Needed: a hollow motor shaft for the last joint of a robot's wrist, 80 a year. z = 0 is the motor's mounting face, positive toward the gear. Two ball bearings, 12 x 21 x 5, sit at z -33 to -28 and -7.5 to -2.5 and must take thrust both ways. A magnet ring with a Ø14.54 bore is bonded on at -25 to -9.

The gear's wave generator, at 2 to 9, and a brake disc, at -43.7 to -36.2, have Ø11 bores with a flat 4.93 from the axis. That is the disc's place with the brake released; to be clamped against the brake's fixed plate it slides 0.2 toward the gear. An encoder disc with a Ø9.02 bore is bonded against a face at -44. Grease seals run on Ø12 at z = 0 and on Ø9 at 14 to 17. A fixed Ø6 vacuum pipe passes right through. The shaft turns at up to 5,700 rpm; the brake holds 0.4 N m.

Torque doesn't size this shaft: 0.4 N m gives only a few MPa. Fits and running surfaces do. I turn it from C45, induction harden the end where both seals run, then grind journals and lands between centres so that they share one axis.

The diameters fall from the middle to both ends, so every piece slides on from its own side. Ø14.5 carries the magnets against a Ø17 collar, and its two ends are the shoulders for the bearings, one for each direction of thrust. The bearing journals are Ø12.01, a light press fit. Beyond them come the seats for gear and brake, just under Ø11, with milled flats 4.9 from the axis, and then Ø9 at both ends.

The brake disc needs 0.2 mm of travel toward the gear, so the brake's seat and its flat run on past its face, from -36.2 to -35.7. That leaves 0.3 mm free when the disc is clamped, and still 2.7 mm of journal behind the bearing. If the Ø12.01 journal began right at the disc's face, the brake would grip the disc on one side only, hold about 0.2 N m instead of 0.4, and push on the bearings.

The bore is Ø7 and leaves 0.5 mm round the standing pipe. A larger one would eat into the Ø9 ends, whose wall is already only 1 mm. The shaft is 64.7 mm long.

The model, in CadQuery:

```python
"""J6 rotor shaft."""

import cadquery as cq

SNUG = 0.01  # a ball bearing's interference: k5 on the shaft, N7 in the housing
CLOSE = 0.02  # play of a locating spigot
SLIP = 0.04  # play of a pilot, and the gap of a bonded seat


def half_section(points, edge):
    """The (radius, z) corners of a turned shape, anticlockwise, with its outer edges chamfered."""
    out = []
    for a, p, b in zip(points[-1:] + points[:-1], points, points[1:] + points[:1]):
        u, v = cq.Vector(*a) - cq.Vector(*p), cq.Vector(*b) - cq.Vector(*p)
        size = min(edge, 0.4 * u.Length, 0.4 * v.Length)
        convex = v.cross(u).z > 1e-9 and size > 0.19
        out += [(round(p[0] + w.x * size, 4), round(p[1] + w.y * size, 4)) for w in (u.normalized(), v.normalized())] if convex else [p]
    return out


d, wide = 12, 5  # bore and width of the 6801 bearings
seal = 3  # width of the shaft seals
length, race, wave = 25, 12, 7  # the reducer, its output race and its wave generator
bore, magnets, brake_long, encoder_long = 7, 18, 8.5, 4  # the motor's bore, and lengths along it
PILOT = 1.5  # height on a motor's flange
LIP = 2.2  # behind the rear bearing's outer ring
CAP_SPIGOT = 3
SHAFT_FLAT = 0.6  # drives the wave generator, a pulley and the brake disc
SEAT_END = 0.5  # the brake's seat ends so far behind the end cap, 0.5 past the disc, which slides 0.2 to its plate
LAND = 3  # a shaft's ends are so much thinner than its journals: the encoder's disc sits on one, a seal runs on the other
PULLEY_LOW = 2

# Where the front bearing and the stator begin, and where housing, end cap, brake and encoder end
front = PILOT - seal - 1
stator = front - wide - 1.5
end = stator - magnets - 1 - CAP_SPIGOT
cap = end + CAP_SPIGOT - wide - LIP
brake = cap - brake_long
tail = brake - encoder_long

disc_shoulder = brake - 0.3  # the encoder's disc is bonded against it, 0.3 clear of the brake and of the encoder's head
low, high = PULLEY_LOW, PULLEY_LOW + wave  # where the shaft carries the wave generator
bottom, top = tail + 1, length + 1 - race + seal + 1

# Steps along z: (diameter, end)
outside = [
    (d - LAND, disc_shoulder),
    (d - 1 - SLIP, cap - SEAT_END),
    (d + SNUG, end + CAP_SPIGOT),
    (d + 2.5, stator),
    (d + 5, stator + 1),
    (d + 2.5, front - wide),
    (d + SNUG, low),
    (d - 1 - CLOSE, high),
    (d - LAND, top),
]

points = []
start = bottom
for diameter, stop in outside:
    points += [(diameter / 2, start), (diameter / 2, stop)]
    start = stop
points += [(bore / 2, top), (bore / 2, bottom)]

result = (
    cq.Workplane("XZ")
    .polyline(half_section(points, edge=0.3))
    .close()
    .revolve(360, (0, 0, 0), (0, 1, 0))
)

# Flats for the brake disc and the wave generator, facing +x
x = (d - 1) / 2 - SHAFT_FLAT
for a, b in [(disc_shoulder, cap - SEAT_END), (low, high)]:
    result = result.cut(
        cq.Workplane("XY").box(20, 60, b - a, centered=(False, True, False)).translate((x, 0, a))
    )
```
